One station of a filtration unit must accept funnels that stand on a No. 8 stopper (41 to 33 mm over 25 mm). This part joins such a stopper to the station's socket and passes the filtrate down.

Depths are from the socket's flat top, 25 mm across. An M18 x 1.5 thread runs 9.5 mm down, followed by a relief. A smooth 15 mm bore begins at 14 mm and ends at 25.5 mm.

The funnel's 12 mm stem ends 29 mm below the stopper's small end. The funnel's rim is some 140 mm above the stopper, and it must stay upright when a user presses 40 N on that rim. Vacuum reaches 85 kPa.

The part is taken out by hand and autoclaved at 121 °C. It must not come loose when the stopper is pulled. 1,000 a year.

Being round throughout, the cup is turned from 316 bar and polished, which suits filtrate and autoclave.

Its mouth tapers from 36.1 to 31.0 mm over 16 mm, the stopper's own taper less 0.4 mm for grip. The stopper enters 11 mm and leaves 14 mm standing out to pull on.

Soft silicone alone would let a tall funnel lean. Below the taper, a 12.5 mm bore therefore guides the last 18 mm of the stem with 0.25 mm of play all round. It ends 4 mm beyond the stem, then narrows to an 8 mm passage.

The lower end screws down on a shoulder, so pulling the stopper cannot draw it out. Two grooves below the thread hold O-rings of 2 mm cord. Their floor is 11.7 mm in the 15 mm bore, a gap of 1.65 mm, which gives 17.5% squeeze. Filtrate stays off the thread.

CAD program (build123d, mm):

```python
"""Stopper cup."""

from build123d import *

SOCKET_D = 25
SOCKET_BORE = 15
SPIGOT_L = 24.5
WAY_D = 8
HEAD_THREAD, HEAD_THREAD_L, HEAD_RELIEF = 18, 9.5, 2.5  # M18 x 1.5, on the dry side of the O-rings
GROOVE_D = 11.7
GROOVE_W = 2.6
RINGS_Z = (-16, -20.5)
STOPPER_TOP, STOPPER_END, STOPPER_H, STOPPER_OUT, STOPPER_GRIP = 41, 33, 25, 14, 0.4  # No. 8 stopper
STOPPER_CUP_D, STOPPER_CUP_H, STOPPER_SEAT = 41, 54, 16
GUIDE_D, GUIDE_Z = 12.5, 10  # the stem runs on into a bore of the cup, which keeps the funnel upright


def shape(points, plane=Plane.XY):
    """A polygon; a third number rounds that corner."""
    with BuildSketch(plane) as s:
        Polygon(*[p[:2] for p in points], align=None)
        for x, y, r in (p for p in points if len(p) == 3):
            fillet(s.vertices().sort_by_distance((x, y, 0))[0], r)
    return s.sketch


def profile(points):
    """The half section of a round piece, from (diameter, z) points."""
    return shape([(d / 2, *rest) for d, *rest in points], Plane.XZ)


def band(inner, outer, z0, z1):
    """The half section of a ring or groove."""
    return profile([(inner, z0), (outer, z0), (outer, z1), (inner, z1)])


def make_head(points):
    """A head on the common spigot. Its points run from the neck, out and over the top, to the passage."""
    d = SOCKET_BORE - 0.1
    with BuildPart() as p:
        revolve(profile([(WAY_D, -SPIGOT_L), (d - 1, -SPIGOT_L), (d, 1.2 - SPIGOT_L), (d, -HEAD_THREAD_L), (HEAD_THREAD - 2, -HEAD_THREAD_L),
                         (HEAD_THREAD, 1 - HEAD_THREAD_L), (HEAD_THREAD, 0), (SOCKET_D - 4, 0), (SOCKET_D, 3), *points]), Axis.Z)
        revolve(band(HEAD_THREAD - 2.2, HEAD_THREAD, -HEAD_RELIEF, 0), Axis.Z, mode=Mode.SUBTRACT)
        for z in RINGS_Z:
            revolve(band(GROOVE_D, d, z - GROOVE_W / 2, z + GROOVE_W / 2), Axis.Z, mode=Mode.SUBTRACT)
    return p.part


def stopper_d(below_top):
    return STOPPER_TOP - (STOPPER_TOP - STOPPER_END) * below_top / STOPPER_H


d, h, seat = STOPPER_CUP_D, STOPPER_CUP_H, STOPPER_SEAT
mouth, end = (stopper_d(STOPPER_OUT + s) - STOPPER_GRIP for s in (0, seat))  # seat for a No. 8 stopper

result = make_head([(SOCKET_D, 20.5), (d, 28.5, 2), (d, h - 0.8), (d - 1.6, h), (mouth + 1, h), (mouth - 0.2, h - 0.6),
                  (end, h - seat), (GUIDE_D, h - seat - 0.3 * (end - GUIDE_D)), (GUIDE_D, GUIDE_Z), (WAY_D, GUIDE_Z - 0.3 * (GUIDE_D - WAY_D))])
```
